A robot's vertical shaft slides at up to 2.15 m/s and turns at up to 1700°/s through a fixed cap over its ball nut, and dust and drips must be wiped off before they reach the nut. The shaft is 25 mm in diameter, with helical and straight ball tracks whose deepest bottoms lie on a 22.4 mm circle. The cap has a 26 mm bore with an inner groove 33 mm in diameter and 4 mm wide; 400 a year are needed, and the part must go in by hand.

A rubber lip made for a round shaft would bridge the tracks and let dirt run down them. Dense wool felt gives way under the lands and springs back into the grooves, and soaked in grease it also keeps the shaft lubricated.

So the bore follows the tracks, not the shaft: 22.4 mm, which reaches their deepest bottom and leaves the lands to press the felt back by 1.3 mm. Outside it is 33 mm and 4 mm thick, to fill the groove. The groove's sides hold the ring over 3.5 mm all round, so the stroke can't drag it out. Felt folds, so an uncut ring can be pushed through the 26 mm bore and let open in place. It is cut from sheet by laser, which needs no tool.

The model, in FreeCAD:

```python
"""Shaft wiper."""

import FreeCAD as App
import Part
from FreeCAD import Vector

SHAFT_ROOT_D = 22.4
WIPER_D = 33
WIPER_T = 4


def rod(d, z0, z1):
    return Part.makeCylinder(d / 2, z1 - z0, Vector(0, 0, z0))


inner = SHAFT_ROOT_D
outer = WIPER_D
height = WIPER_T

ring = rod(outer, 0, height).cut(rod(inner, 0, height))

result = ring
Part.show(result)
```
